This is the body of a gas infrared burner. It spreads a gas and air mixture evenly behind four ceramic tiles that glow at 850 °C. Datum: centre of the front face, x lengthwise.

- Tiles: 135 x 94 x 13 mm, in a row, flush with the front. Fibre tape squeezed to 2 mm lies behind all four edges of each tile, between tiles and around the row. Only 6.5 mm at the tiles' short edges and 4.5 mm at the long ones may be covered.
- Front sheet: M4 threads at (±280, ±39), (±75, ±55) and (±225, ±55), for studs up to 8 mm long. Its side lips are 128 mm apart inside.
- Flow-spreading plate: two M4 screws at (±40, 0), seat 42 mm deep.
- Mixture inlet: Rp 1 1/2 at the centre, from behind, end face 94 mm deep. The pipe enters 17 mm.
- Brackets: two M8 bolts at (±254, 0), seats 92 mm deep, carrying 10.5 kg.
- Opening: 630 x 145 mm.
- 5,000 a year.

The body needs a deep hollow, a pipe socket, feet and a seat that stays true beside hot ceramic. Grey iron, sand cast round one core, gives all of these in one piece with 4.5 mm walls.

The seat follows from the tiles: 4 x 135 + 5 x 2 = 550 mm long, 94 + 2 x 2 = 98 mm wide and 13 + 2 = 15 mm deep. A 6 mm ledge reaches 4 mm under the tiles, inside their 4.5 mm margin. Three ribs 14 mm wide carry the joints and reach 6 mm under each tile. A shallow channel on each rib holds its tape.

The hollow is 66.5 mm deep at the inlet and about 49 mm at the ends, as the flow shrinks along it. Small bosses under the 5 mm rim give the M4 threads depth. The rim is 125 mm wide, so the sheet's lips clear it by 1.5 mm a side. The neck is threaded right through. Cast sides have draft, except the ribs', which are upright for only 3 mm. Inner corners have fillets. Round the twelve small bosses these are 2 mm, as sharp corners there would shed sand from the mould and start cracks as the iron cools. The bosses are 9 mm square and end level with the seat's underside. Those at the ends stand only 0.4 mm inside the rim's edge, so their fillets run out there. The seat's outer corners have a radius of only 6 mm, so that the fillets beside them land on flat wall.

CAD program (FreeCAD, mm):

```python
"""Plenum."""

import FreeCAD as App
import Part
from FreeCAD import Vector
from math import radians, tan

PLAQUE_L = 135
PLAQUE_W = 94
PLAQUE_T = 13
PLAQUES = 4
GASKET_GAP = 2
PLAQUE_PITCH = PLAQUE_L + GASKET_GAP
SEAT_L, SEAT_W = PLAQUES * PLAQUE_PITCH + GASKET_GAP, PLAQUE_W + 2 * GASKET_GAP
SEAT_DEEP, SEAT_R, LEDGE = PLAQUE_T + GASKET_GAP, 4.5, 6
RIB_W, RIB_T = 14, 6  # a rib under each joint, so that a plaque is bedded on all four edges
CHANNEL_W, CHANNEL_L, CHANNEL_DEEP = 10, 65, 1  # the rib's gasket lies in it, level with the ledge's
RIBS = [(PLAQUE_PITCH * (k - PLAQUES / 2), 0) for k in range(1, PLAQUES)]
HEAD_L, RIM_W, RIM_R, RIM_T = 570, 125, 15, 5
WALL, DRAFT, CAST_R = 4.5, 2, 3
CHAMFER = 1  # on rim, seat, feet and neck; wider than the cast outline strays
SEAT_BACK = SEAT_DEEP + WALL
TROUGH_L, TROUGH_W, TROUGH_R = SEAT_L - 2 * LEDGE + 2 * WALL, SEAT_W - 2 * LEDGE + 2 * WALL, 14
TROUGH_DEEP, TROUGH_END, BILGE_R = 71, 51, 11
FOOT_X, FOOT_D, FOOT_DEEP = 254, 32, 92
FOOT_TAP, FOOT_TAP_DEEP = 8, 16  # M8 for the brackets' bolts
POST_X, POST_D, POST_DEEP = 40, 12, 42  # posts for the baffle
LUG_W = 9  # square bosses under the rim, for the M4 threads
SEAT_OUT_R = 6  # the seat's outer corners: tight, so that the end lugs' fillets land on flat wall
SCREW_D = 4
SCREW_TAP_DEEP = 12
END_SCREWS = [(x, y) for x in (-280, 280) for y in (-39, 39)]
RAIL_Y, RAIL_SCREW_X = 55, (-225, -75, 75, 225)
RAIL_SCREWS = [(x, y) for y in (-RAIL_Y, RAIL_Y) for x in RAIL_SCREW_X]
POSTS = [(-POST_X, 0), (POST_X, 0)]
FEET = [(-FOOT_X, 0), (FOOT_X, 0)]
PIPE_THREAD = 47.803
PIPE_IN = 17  # hand-tight at 12.7, then wedged about two turns on
NECK_NIPPLE_L = 70
ELBOW_A = 48
AXIS_DEEP = 178  # axis of the pipe beyond the elbow, under the rim
NECK_D, NECK_BORE = 61, 42  # as cast, at the trough; both narrow with the draft
NECK_DEEP = AXIS_DEEP - ELBOW_A - NECK_NIPPLE_L + 2 * PIPE_IN


def turned(*outline):
    """A solid of revolution about Z, from its half section in (radius, z)."""
    points = [Vector(r, 0, z) for r, z in outline]
    return Part.Face(Part.makePolygon(points + points[:1])).revolve(Vector(0, 0, 0), Vector(0, 0, 1), 360)


def drafted(top, bottom, d, draft=DRAFT):
    """A cast boss or hole on Z, d across at its top and narrower below."""
    return turned((0, top), (d / 2, top), (d / 2 - (top - bottom) * tan(radians(draft)), bottom), (0, bottom))


def drilled(d, deep):
    """A blind hole from z = 0 down, with the point of a 140 degree drill."""
    return turned((0, 0), (d / 2, 0), (d / 2, -deep), (0, -deep - d / 2 * tan(radians(20))))


def tapped(d, pitch, deep):
    return drilled(d - pitch, deep + 3 * pitch).fuse(drafted(0, -deep, d, draft=0)).removeSplitter()


def rounded(length, width, r, z):
    """The outline of a rectangle with rounded corners, centred on Z."""
    x, y = length / 2 - r, width / 2 - r
    corners = [(x, y), (-x, y), (-x, -y), (x, -y)]
    arcs = [
        Part.makeCircle(r, Vector(cx, cy, z), Vector(0, 0, 1), 90 * k, 90 * k + 90)
        for k, (cx, cy) in enumerate(corners)
    ]
    lines = [
        Part.makeLine(a.Vertexes[-1].Point, b.Vertexes[0].Point)
        for a, b in zip(arcs, arcs[1:] + arcs[:1])
    ]
    return Part.Wire([edge for pair in zip(arcs, lines) for edge in pair])


def slab(length, width, r, top, bottom, draft=DRAFT):
    """A block with rounded corners, length by width at its top and narrower below."""
    slope = (top - bottom) * tan(radians(draft))
    low = rounded(length - 2 * slope, width - 2 * slope, r - slope, bottom)
    return Part.makeLoft([low, rounded(length, width, r, top)], True, True)


def placed(shape, points):
    return [shape.translated(Vector(*point)) for point in points]


def seams(body, *parts):
    """The edges of a body where its parts meet, without the edges that the parts had."""
    old = Part.Compound([edge for part in parts for edge in part.Edges])
    found = []
    for edge in body.Edges:
        middle = edge.valueAt((edge.FirstParameter + edge.LastParameter) / 2)
        if old.distToShape(Part.Vertex(middle))[0] > 0.01:
            found.append(edge)
    return found


def trough(inset=0):
    """The trough's outside, or with an inset its inside: deepest at the inlet."""
    top = -2 * RIM_T
    body = slab(TROUGH_L - 2 * inset, TROUGH_W - 2 * inset, TROUGH_R - inset, top, top - TROUGH_DEEP)
    x, y = HEAD_L / 2, -RIM_W / 2
    start, end = Vector(-x, y, inset - TROUGH_END), Vector(x, y, inset - TROUGH_END)
    back = Part.Arc(start, Vector(0, y, inset - TROUGH_DEEP), end).toShape()
    sides = Part.makePolygon([end, Vector(x, y, 0), Vector(-x, y, 0), start])
    body = body.common(Part.Face(Part.Wire([back] + sides.Edges)).extrude(Vector(0, RIM_W, 0)))
    floor = min(body.Faces, key=lambda face: face.CenterOfMass.z)
    return body.makeFillet(BILGE_R - inset, floor.Edges)


def plenum_outside():
    """The plenum as a solid."""
    shell = trough()
    neck = drafted(-TROUGH_END, -NECK_DEEP, NECK_D, draft=1)
    body = shell.fuse(neck)
    body = body.makeFillet(CAST_R, seams(body, shell, neck))

    feet = placed(drafted(-TROUGH_END + 2 * WALL, -FOOT_DEEP, FOOT_D), FEET)
    footed = body.fuse(feet)
    body = footed.makeFillet(CAST_R - 1, seams(footed, body, *feet))

    # The rim starts as a larger plate and is trimmed after filleting, so that the lugs' fillets run out at its edge
    plate = Part.makeBox(2 * HEAD_L, 2 * RIM_W, 2 * RIM_T, Vector(-HEAD_L, -RIM_W, -RIM_T))
    seat = slab(SEAT_L + 2 * WALL, SEAT_W + 2 * WALL, SEAT_OUT_R, 1 - RIM_T, -SEAT_BACK)
    lugs = placed(slab(LUG_W, LUG_W, CAST_R - 1, 1 - RIM_T, -SEAT_BACK), END_SCREWS + RAIL_SCREWS)
    head = plate.fuse(seat).fuse(lugs).removeSplitter()
    head = head.makeFillet(CAST_R - 1, seams(head, plate, seat, *lugs))
    head = head.common(slab(HEAD_L, RIM_W, RIM_R, 0, -2 * SEAT_BACK))

    headed = body.fuse(head)
    return headed.makeFillet(CAST_R, seams(headed, body, head))


def plenum_room():
    """Seat, trough and the neck's bore, less the ribs and the two posts."""
    inside = trough(WALL)
    bore = drafted(-TROUGH_END, -NECK_DEEP, NECK_BORE, draft=1)
    room = inside.fuse(bore)
    room = room.makeFillet(CAST_R, seams(room, inside, bore))

    rib_deep = SEAT_DEEP + RIB_T
    rib = Part.makeBox(RIB_W, RIM_W, rib_deep, Vector(-RIB_W / 2, -RIM_W / 2, -rib_deep))
    rib = rib.makeFillet(CAST_R, [
        edge for edge in rib.Edges
        if abs(edge.CenterOfMass.z + rib_deep) < 0.01 and abs(edge.CenterOfMass.y) < 0.01
    ])
    ribs = placed(rib, RIBS)
    ribbed = room.cut(ribs)
    rib_ends = [edge for edge in seams(ribbed, room, *ribs) if edge.CenterOfMass.z < -2 * RIM_T - 1]
    room = ribbed.makeFillet(CAST_R - 1, rib_ends)

    room = room.fuse(slab(SEAT_L, SEAT_W, SEAT_R, 0, -SEAT_DEEP, draft=0))

    posts = placed(drafted(-POST_DEEP, -TROUGH_DEEP, POST_D, draft=-DRAFT), POSTS)
    posted = room.cut(posts)
    return posted.makeFillet(CAST_R - 1, seams(posted, room, *posts))


plenum = plenum_outside().cut(plenum_room())

rim = [edge for edge in plenum.Edges if edge.CenterOfMass.z > -0.01]
feet = [edge for edge in plenum.Edges if abs(edge.CenterOfMass.z + FOOT_DEEP) < 0.01]
neck = [
    edge for edge in plenum.Edges
    if abs(edge.CenterOfMass.z + NECK_DEEP) < 0.01 and edge.Curve.Radius > NECK_BORE / 2
]
plenum = plenum.makeChamfer(CHAMFER, rim + feet + neck)

channel_sides = [
    Part.makeBox((RIB_W - CHANNEL_W) / 2, CHANNEL_L, CHANNEL_DEEP, Vector(x + side, y - CHANNEL_L / 2, -SEAT_DEEP))
    for x, y in RIBS
    for side in (-RIB_W / 2, CHANNEL_W / 2)
]
plenum = plenum.fuse(channel_sides).removeSplitter()

holes = [drafted(-TROUGH_END, -NECK_DEEP, PIPE_THREAD, draft=0)]
holes += placed(
    tapped(SCREW_D, 0.7, SCREW_TAP_DEEP),
    END_SCREWS + RAIL_SCREWS + [(x, y, -POST_DEEP) for x, y in POSTS],
)
holes += placed(
    tapped(FOOT_TAP, 1.25, FOOT_TAP_DEEP).rotated(Vector(0, 0, 0), Vector(1, 0, 0), 180),
    [(x, y, -FOOT_DEEP) for x, y in FEET],
)
plenum = plenum.cut(holes)

result = plenum
Part.show(result)
```
